A gear motor turns the wrist of a hand controller through a long 5 mm stainless shaft, and this part joins the two in line. The motor's 4 mm shaft stands 13 mm out of its face and has a flat 0.3 mm deep, from 6.7 to 11.7 mm out; the long shaft is plain, 4.98 mm across, and its end lies 15.4 mm from the motor's face. The torque is 0.4 N m lasting and 0.55 N m at peak, in both directions, without play. It must come apart with a hexagon key, and four are made a year.

Any offset between the two shafts would load the motor's bearing at every turn, so both bores are reamed in one chucking. The part is a plain 7075 sleeve, 12 mm across and 18 mm long: a 4 mm bore for the motor, then a 5 mm socket 10 mm deep, which leaves the long shaft 0.7 mm short of its floor.

One M3 set screw holds each shaft. The first sits 3 mm from the motor's end and lands on the flat. The second, 5 mm from the other end, presses on the plain shaft. The walls of 4 and 3.5 mm give the threads seven or more turns, and the strong alloy suits such short threads.

At 0.55 N m the plain shaft's surface carries 550/2.5 = 220 N. Friction from a single M3 screw has to hold that, so the grip needs a test at peak torque.

The part in OpenSCAD (millimetres):

```openscad
// Roll coupling. Its motor end lies on z = 0, 6.7 mm out from the motor's face, and the socket opens at the top.

$fn = 96;
eps = 0.01;

LEAD_IN = 0.3;
SPOOL_SPIGOT = 5;
SHAFT = 4;

// Coupling
HUB = [12, 6];  // diameter, length
LENGTH = 18;
SOCKET = 10;
SCREW = 3;
COUPLING_SCREW = LENGTH - SOCKET / 2;


// A hole down from a top face, with a lead-in at its mouth.
module socket_hole(diameter, top, depth, lead_in) {
    translate([0, 0, top - depth])
        cylinder(d = diameter, h = depth + eps);
    translate([0, 0, top - lead_in])
        cylinder(r1 = diameter / 2, r2 = diameter / 2 + lead_in + eps, h = lead_in + eps);
}

// A turned piece's outline, from points as [diameter, z].
module half_section(points) {
    polygon([for (p = points) [p[0] / 2, p[1]]]);
}

module ring_section(bore, outside, length, edge = 0.2) {
    half_section([
        [bore, 0],
        [outside - 2 * edge, 0],
        [outside, edge],
        [outside, length - edge],
        [outside - 2 * edge, length],
        [bore, length]
    ]);
}

module set_screw_hole(z) {
    translate([0, 0, z])
        rotate([0, 90, 0])
            cylinder(d = SCREW, h = HUB[0] / 2 + eps);
}

module coupling() {
    difference() {
        rotate_extrude()
            ring_section(SHAFT, HUB[0], LENGTH, LEAD_IN);
        socket_hole(SPOOL_SPIGOT, LENGTH, SOCKET, LEAD_IN);
        set_screw_hole(HUB[1] / 2);
        set_screw_hole(COUPLING_SCREW);
    }
}

coupling();
```
